The carriage of a panel loader has a sheet-metal cover that is open above and below. Design one lid that closes either end as far as the moving parts allow, against hands and wood dust.

Measure from the middle of the carriage plate's rear face, x sideways, with negative y to the front. The cover is 710 mm wide and 305 mm deep outside, in 1.5 mm sheet, open at the rear. Its two front corners are cut off by 35 mm each way. The lid is welded inside it.

An upright ram with its rack and cable chain passes through. Together they take up x = -152 to 129 and reach forward to y = -185. At the upper end an 8 mm hose and a 5 mm cable, which stay still, also rise at x = -239, y = -111 and -135. The ram moves up and down at 1 m/s and must never touch.

At the upper end the lid rests on the carriage plate, which is 20 mm thick. Two screw heads of 10 mm stand up from it at x = ±320, y = -10; the loose cover should hang on them. We build 80 lids a year.

Two things shape this lid: the inside of the cover and the moving ram. It carries no load beyond the cover's own weight at the pegs, so 1.5 mm DC01 sheet will do, the same thickness as the cover it is welded to.

The outline follows the cover's inner face, 707 mm wide and 303.5 mm deep, with 3 mm radii at the bends. It is flat and laser-cut.

The opening runs from x = -163 to 140 and forward to y = -193. That leaves 11 mm beside the chain, 11 mm beside the rack and 8 mm in front of the ram. An opening out to x = -270, which takes in hose and cable, would leave 118 mm beside the moving chain at the lower end and 83 mm between hose and chain at the upper end, and a hand goes through either. So hose and cable have a slot of their own, over x = -249 to -229, which runs from the rear edge to y = -148 and leaves 6 mm on each side of the hose. At the lower end the slot stays empty and lets some dust in. Fingers pass its 20 mm, but no hand; they can touch the chain 77 mm away, which runs just as open outside the cover.

From x = -270 to the opening, the rear edge stands back to y = -10, clear of the chain's bracket on the plate's rear face. The tongue between slot and opening is 66 mm wide. A hand that leans on it from outside presses its end against the plate, which lies under it at the upper end and 8.5 mm above it at the lower. Opening and slot are open to the rear, so the cover can be drawn off forwards without taking the ram out. A strip of 110 mm stays in front and ties the two sides together. The inner corners of the opening have a 10 mm radius, those of the slot 5 mm.

Two 11 mm holes drop over the screw heads. They do nothing at the lower end, but they let one blank serve for both.

CAD program (CadQuery, mm):

```python
"""Cover lid."""

import math
import cadquery as cq

BRIDGE_D = 200
BRIDGE_Y = 365
BRIDGE_FRONT = BRIDGE_Y - BRIDGE_D / 2
PAD_T = 15
GUIDE_30_TOP = 45
POCKET_DEEP = 3
COVER_W = 710
COVER_D = 305
COVER_CORNER = 35
COVER_T = 1.5
COVER_R = 3
COVER_NOTCH = (-163, 140, 15)  # left, right and front of the opening for ram and chain; the front is in the loader's own y, where the carriage plate's rear face is at PLATE_BACK
HOSE_SLOT = (-249, -229, 148)  # left, right and depth, from the carriage plate's rear face; for the hose and cable that stay still
POST_ROOM = (-270, 0, 10)  # likewise; keeps the rear edge off the bracket of the chain's fixed end, and runs out into the opening
COVER_PEGS, PEG_HOLE = (-320, 320), 11  # the cover hangs on two screw heads while it is unscrewed
PLATE_T = 20
PLATE_BACK = BRIDGE_FRONT - PAD_T - GUIDE_30_TOP + POCKET_DEEP


def cover_path(inset=0):
    """The cover's plan, with y measured from the carriage plate's rear face."""
    w, d, c = COVER_W / 2 - inset, COVER_D - inset, COVER_CORNER - inset * (2 - math.sqrt(2))
    return [(-w, 0), (-w, c - d), (c - w, -d), (w - c, -d), (w, c - d), (w, 0)]


def opening(start, end, deep, radius):
    """A cutter for an opening in the rear edge, with rounded corners."""
    return (
        cq.Workplane("XY")
        .center((start + end) / 2, 0)
        .rect(end - start, 2 * deep)
        .extrude(COVER_T)
        .edges("|Z")
        .fillet(radius)
    )


def make_cover_lid():
    """Closes the cover above and below, round the ram and its chain."""
    left, right, front = COVER_NOTCH
    lid = (
        cq.Workplane("XY")
        .polyline(cover_path(COVER_T))
        .close()
        .extrude(COVER_T)
        .edges("|Z")
        .edges("not >Y")
        .fillet(COVER_R)
    )
    lid = lid.cut(opening(left, right, PLATE_BACK - front, 10))
    for start, end, deep in (HOSE_SLOT, POST_ROOM):
        lid = lid.cut(opening(start, end, deep, 5))
    pegs = (
        cq.Workplane("XY")
        .pushPoints([(x, -PLATE_T / 2) for x in COVER_PEGS])
        .circle(PEG_HOLE / 2)
        .extrude(COVER_T)
    )
    return lid.cut(pegs)


result = make_cover_lid()
```
